When a robot's turret overruns its range, this part under the turret must hit a fixed rubber-like buffer and stop it, from either side. Taking the flat underside of the turret's boss as datum, it sits in a 24 mm bore, 44 deep, with an M8 thread 15 deep in the middle of the bore's floor; the buffer is 25 mm across, centred 42.5 below the datum, and nothing else is in the way down to 70 below, or down to 140 with the turret facing straight ahead, where the part is changed. The drive's peak presses it sideways with 17.3 kN, a crash at speed may spoil it, so a fitter must be able to renew it from below, and 400 are needed a year.

This is a short cantilever, so bending at the mouth of the bore decides it. The dog is 90 mm long: 44 in the bore and 46 below, enough to catch the upper two thirds of the buffer. The load then acts about 40 mm down, and 17.3 kN × 40 mm on a 24 mm bar with a 9 mm hole gives about 520 MPa. Mild steel would bend. I turn it from 42CrMo4 bar that is bought quenched and tempered, with a yield point around 750 MPa, so no heat treatment follows; it is then blackened.

One long M8 screw goes up through the middle. Its head sits in a 13.5 mm counterbore, 12 deep, clear of the buffer. The shank is 0.04 under the bore, so a new dog slides in by hand, and both ends have 0.5 mm chamfers.

The model, in build123d:

```python
"""Stop dog, drawn upside down: z = 0 is the end on the bore's floor, 44 above the boss's underside, and z points down."""

from functools import cache
from build123d import *

FIT, WIDE_FIT = 0.04, 0.12  # come off spigots and shafts that slide in: to 100 across; over that, and between two castings
LEAD = 0.5  # lead-in chamfer of seats and spigots
CLEAR = {3: 3.4, 4: 4.5, 5: 5.5, 6: 6.6, 8: 9, 10: 11, 12: 13.5}
CAP_HEAD = {3: (5.5, 2.5), 4: (7, 3), 5: (8.5, 4), 6: (10, 5), 8: (13, 6), 10: (16, 8), 12: (18, 10)}  # ISO 4762: head, key
DOG_D = 24
DOG_Z = (166, 256)
DOG_SCREW = 8
PX, NX, PY, NY, PZ, NZ = (Vector(v) for v in ((1, 0, 0), (-1, 0, 0), (0, 1, 0), (0, -1, 0), (0, 0, 1), (0, 0, -1)))


def facing(at, way):
    """A plane through a point that looks a given way."""
    return Plane(Vector(at), (0, 1, 0) if abs(way.X) > 0.001 else (1, 0, 0), way)


def polygon(points, plane=Plane.XY):
    return plane * Face(Wire.make_polygon(points))


def turned(profile, at=(0, 0, 0), way=PZ):
    """A solid of revolution from (radius, height, corner radius) points, standing on a point."""
    face = polygon([p[:2] for p in profile], Plane.XZ)
    for r, z, *corner in profile:
        if corner:
            face = face.fillet_2d(corner[0], [face.vertices().sort_by_distance((r, 0, z))[0]])
    return facing(at, way) * Solid.revolve(face, 360, Axis.Z)


def spigot_r(d):
    """The radius of what slides into a seat."""
    return (d - (FIT if d <= 100 else WIDE_FIT)) / 2


DOG_H = DOG_Z[1] - DOG_Z[0]
DOG_GRIP = DOG_H - DOG_SCREW - 4


def stop_dog_profile():
    r, hole, recess = spigot_r(DOG_D), CLEAR[DOG_SCREW] / 2, CAP_HEAD[DOG_SCREW][0] / 2 + 0.25
    return [(hole, 0), (r - LEAD, 0), (r, LEAD), (r, DOG_H - LEAD), (r - LEAD, DOG_H), (recess, DOG_H), (recess, DOG_GRIP), (hole, DOG_GRIP)]


@cache
def make_stop_dog():
    with BuildPart() as dog:
        add(turned(stop_dog_profile()))
    return dog.part


result = make_stop_dog()
```
